- Job: a horizontal rail on the long side of a small ornamental cage. It spaces the upright wires and ties two corner posts together.
- Datum: the middle of the side, on the line through the post centres.
- Posts: 4.5 mm round, centres at 62.4 mm each way.
- Wires: seven, 1.6 mm thick, upright on the datum line at 15.6 mm pitch. They are put in lengthwise, after the rails are set, and must stay fast.
- Corner pieces lie flat across posts and rail ends, so the rail's outer face must be 2.25 mm outside the datum line.
- A 0.8 mm wire tie stands 54 mm from the middle and 3.2 mm inside the line, and hooks over a lower rail. It pulls down with 2.5 N when the cage hangs.
- Seen from outside at close range; indoors.
- 4,000 a year.

A flat strip would not hold a wire upright, so I fold a channel whose two flanges guide each wire at two heights, 6.8 mm apart overall. It is 0.3 mm DC01, cut and pierced flat, then grooved and folded, and tinned so that it solders easily.

The length is 124.8 - 4.5 = 120.3 mm, to butt between the posts. The holes are 1.9 mm, which leaves 0.3 mm for threading seven wires at once. A 4.2 mm flange leaves 1.0 mm of metal inside each hole.

The tie's 2.5 N at the flange's edge, 3.9 mm from the web, spreads over some 8.6 mm: 9.8/(8.6 x 0.3²/6) = 76 MPa, which soft sheet takes.

A groove 0.7 mm deep runs along the outer face. After threading, the rail is pinched on each wire. The pip this leaves is 0.45 mm high and stays below the outer face.

The model, in OpenSCAD:

```openscad
// Long rail.

$fn = 96;

TIN = 0.3;  // tinplate is DC01 that is tinned after cutting
BAR_HOLE = 1.9;
PITCH_X = 15.6;
LONG_BARS = 7;
POST_D = 4.5;
RAIL_H = 6.8;
RAIL_W = 4.2;
RAIL_R = 0.3;
GROOVE_ANGLE = 40;
GROOVE_R = 1.2;
GROOVE_FLAT = 0.5;
PINCH_R = 1.1;  // the pip that stands in the groove where a rail is pinched on a bar
PINCH_H = 0.45;

pinched = true;
bars = LONG_BARS;
pitch = PITCH_X;
eps = 0.01;

// length and depth of the groove, along the middle of the strip
bend_radii = RAIL_R + GROOVE_R + TIN;
groove_length = 2 * (bend_radii * sin(GROOVE_ANGLE) + GROOVE_FLAT * cos(GROOVE_ANGLE));
groove_depth = bend_radii * (1 - cos(GROOVE_ANGLE)) + GROOVE_FLAT * sin(GROOVE_ANGLE);

lip = (RAIL_H - 2 * (RAIL_R + TIN) - groove_length) / 2;
flange = RAIL_W - RAIL_R - TIN;
rail_run = [
    flange, [90, RAIL_R], lip,
    [GROOVE_ANGLE, RAIL_R], GROOVE_FLAT, [-2 * GROOVE_ANGLE, GROOVE_R], GROOVE_FLAT, [GROOVE_ANGLE, RAIL_R],
    lip, [90, RAIL_R], flange
];

start = [POST_D / 2 - RAIL_W, TIN / 2];
bottom = [POST_D / 2 - TIN / 2 - groove_depth, RAIL_H / 2];  // middle of the strip at the bottom of the groove

function polar(r, angle) = r * [cos(angle), sin(angle)];

// Each bend of a run as a row of small bends.
function facets(run) = [
    for (step = run)
        if (is_num(step)) step
        else let (n = ceil(abs(step[0]) * $fn / 360))
            for (i = [1:n]) [step[0] / n, step[1]]
];

// Place and heading of a strip's middle at each end of its flats (lengths) and bends (angle, inner radius).
function stations(run, t, at = [0, 0], way = 0, k = 0) =
    k == len(run) ? [[at, way]] :
    let (
        step = run[k],
        flat = is_num(step),
        turn = flat ? 0 : step[0],
        travel = flat ? step : 2 * (step[1] + t / 2) * sin(abs(turn) / 2)
    )
    concat([[at, way]], stations(run, t, at + polar(travel, way + turn / 2), way + turn, k + 1));

module strip_section(run, t, start = [0, 0], heading = 0) {
    marks = stations(facets(run), t, start, heading);
    left = [for (m = marks) m[0] + polar(t / 2, m[1] + 90)];
    right = [for (i = [len(marks) - 1:-1:0]) marks[i][0] + polar(t / 2, marks[i][1] - 90)];
    polygon(concat(left, right));
}

module at_bars() {
    for (i = [0:bars - 1])
        translate([(i - (bars - 1) / 2) * pitch, 0, 0])
            children();
}

// Cap of a sphere that starts at the middle of the strip and points out of the groove.
module pip() {
    base = PINCH_R - PINCH_H - TIN / 2;
    translate([0, bottom[0] - base, bottom[1]])
        rotate([-90, 0, 0])
            rotate_extrude()
                intersection() {
                    circle(PINCH_R);
                    translate([0, base])
                        square(2 * PINCH_R);
                }
}

difference() {
    union() {
        if (pinched)
            at_bars() pip();
        rotate([90, 0, 90])
            linear_extrude(height = pitch * (bars + 1) - POST_D, center = true)
                strip_section(rail_run, TIN, start);
    }
    at_bars()
        translate([0, 0, -eps])
            cylinder(d = BAR_HOLE, h = RAIL_H + 2 * eps);
}
```
